- An anchor for cable ties on the inner walls of a sealed outdoor box.
- The walls are 1.2 mm painted mild steel and may not be pierced.
- Most anchors hold a round bundle of six solar cables, 16 mm across; one holds a single 4 mm lead. The wires run straight over the anchor.
- The tie is up to 5 mm wide and 1.5 mm thick and must thread through after painting.
- Anchor and bundle together must stay within 29 mm of the wall, where the devices begin.
- Load: the cables' weight and a tug of some 10 N. No sharp edge may touch the insulation, for 20 years of warming and cooling.
- Four in each box, 12,000 a year.

At 12,000 a year a progressive die pays, and a small hat-shaped strip needs nothing else. It is the same 1.2 mm mild steel as the wall, so a spot weld through each foot holds it without a hole, and it is painted with the box.

The crown is 20 mm long and stands 6 mm off the wall. Below it 4.8 mm is free, enough to thread a 1.5 mm tie by hand. With the 16 mm bundle on top, the stack is 22 mm, inside the 29 mm allowed.

The wires lie along the crown, so they leave it over its rounded bends and not over a cut edge. The strip is 10 mm wide. At its side edges the round bundle has already lifted by about 1.7 mm. The blank goes through the die so that its burr ends up underneath, and it is tumbled.

The feet are 12 mm long, with about 11 mm of flat for the weld. Their outer corners are rounded to 2 mm.

CAD program (build123d, mm):

```python
"""Tie bridge, drawn upside down: its crown lies on z = 0, and the wall is at z = 6."""

from build123d import *

T = 1.2  # sheet and inside bend radius
BRIDGE_L, BRIDGE_CROWN, BRIDGE_W, BRIDGE_H, BRIDGE_R = 44, 20, 10, 6, 2  # length over the feet, crown, strip width, height off the wall, corner radius


def hat(width, crown, height, t, r):
    """A hat section with its crown on y = 0 and its brims up."""
    a, b = width / 2, crown / 2
    with BuildSketch() as section:
        with BuildLine():
            FilletPolyline((0, 0), (b, 0), (b, height - t), (a, height - t), (a, height), (b - t, height), (b - t, t), (0, t),
                           radius=[0, r + t, r, 0, 0, r + t, r, 0], close=True)
        make_face()
        mirror(about=Plane.YZ)
    return section.sketch


with BuildPart() as bridge:  # the wires lie along its crown, clear of the cut edges, and the tie passes under it
    extrude(Plane.YZ * hat(BRIDGE_L, BRIDGE_CROWN, BRIDGE_H, T, T), BRIDGE_W / 2, both=True)
    corners = bridge.edges().filter_by(Axis.Z).group_by(Axis.Y)
    fillet(corners[0] + corners[-1], BRIDGE_R)

result = bridge.part
```
